The roll spindle at the tip of our robot's forearm needs a home for its bearings. Heights are from the forearm's top face.

The forearm is 20 mm thick. From below it has a 56 mm bore that ends at −2 in a lip of 50 mm bore, and six M3 threads on a 64 mm circle. Two thin bearings, 40 × 52 × 7, go in with a 9 mm spacer between their outer rings; the upper one must seat on the forearm's lip. A 45 mm circlip on the spindle turns just under the lower bearing, and the spindle ends at −30. Next door, another bearing's cap comes within 37 mm of the axis. The tool rises to −34.

When the arm swings at full speed, the tool pulls sideways with about 150 N, up to 270 mm below the top face. 30 a year.

Bearings and spacer stack up to 23 mm, more than the forearm can hold, so the housing hangs below it. I turn it from 6061, with spigot and bearing seat in one chucking so that they share an axis.

The spigot is 55.96 mm and the seat 52 mm, which leaves a wall of only 2 mm. That is enough because the forearm's bore backs it. If the bearings took the whole side load, 150 N × 256 mm over their 16 mm spacing is 2.4 kN each, or 7.7 MPa on the 6 mm of seat round the upper one.

The spigot stops 0.5 mm short of the forearm's lip and the flange 0.4 mm short of its underside, so that the lip bears on the bearing and nothing else stops the housing. With the flange tight on the forearm there would be exactly 23 mm between the two lips, and each bearing may be up to 0.12 mm narrow, so the upper one could miss its seat by 0.24 mm. With the gap, the screws clamp the stack between the lips whatever the bearings' width, and at least 0.16 mm stays open for the tolerances of bore, housing and spacer. The screws are tightened evenly, crosswise. At 1 kN each they hold the lips on the rings up to 6 kN × 25.5 mm / 2 = 76 N m, twice the side load's 38 N m. At the bottom a 6 mm thick lip of 50 mm bore carries the lower ring and clears the circlip.

The flange is 72 mm across, 1 mm clear of the neighbouring cap, and 10.6 mm thick down to −31, which covers the spindle's end. The M3 heads are sunk into it.

CAD program (OpenSCAD, mm):

```openscad
// Spindle housing.

$fn = 96;

CLEAR = 3.4;  // M3
SUNK = 6;  // counterbore for an M3 cap screw, 0.5 deeper than its head
LEAD_IN = 0.5;  // chamfer at the mouth of a seat
PLAY = 0.04;  // taken off a spigot that slips into an H7 bore
ARM_T = 20;
HOUSING_FLANGE = 72;
HOUSING_T = 11;
HOUSING_D = 56;
HOUSING_LIP = 50;
HOUSING_BOLTS = [for (k = [0:5]) 64 / 2 * [cos(30 + k * 60), sin(30 + k * 60)]];
HOUSING_GAP = 0.4;  // between flange and forearm: the screws clamp the bearings, even narrow ones
SPINDLE_BEARING = [40, 52, 7];  // two 6808
SPINDLE_TOP = -2;
SPINDLE_SPACER = 9;
SPINDLE_FOOT = SPINDLE_TOP - 2 * SPINDLE_BEARING[2] - SPINDLE_SPACER;
eps = 0.01;

// A screw hole that opens downwards at z = 0, with its counterbore at the mouth.
module counterbored(m, through) {
    translate([0, 0, -eps]) {
        cylinder(d = SUNK, h = m + 0.5 + eps);
        cylinder(d = CLEAR, h = through + eps);
    }
}

module housing_profile() {
    lip = HOUSING_LIP / 2;
    bore = SPINDLE_BEARING[1] / 2;
    body = (HOUSING_D - PLAY) / 2;
    rim = HOUSING_FLANGE / 2;
    c = LEAD_IN;
    foot = -ARM_T - HOUSING_T;
    flange = -ARM_T - HOUSING_GAP;
    top = SPINDLE_TOP - HOUSING_GAP - 0.1;  // the forearm's lip bears on the bearing, not on the housing
    polygon([
        [lip, foot], [rim - c, foot], [rim, foot + c], [rim, flange],
        [body, flange], [body, top - c], [body - c, top],
        [bore + c, top], [bore, top - c], [bore, SPINDLE_FOOT], [lip, SPINDLE_FOOT]
    ]);
}

module housing() {
    difference() {
        rotate_extrude($fn = 192) housing_profile();
        for (p = HOUSING_BOLTS)
            translate([p[0], p[1], -ARM_T - HOUSING_T])
                counterbored(3, HOUSING_T);
    }
}

housing();
```
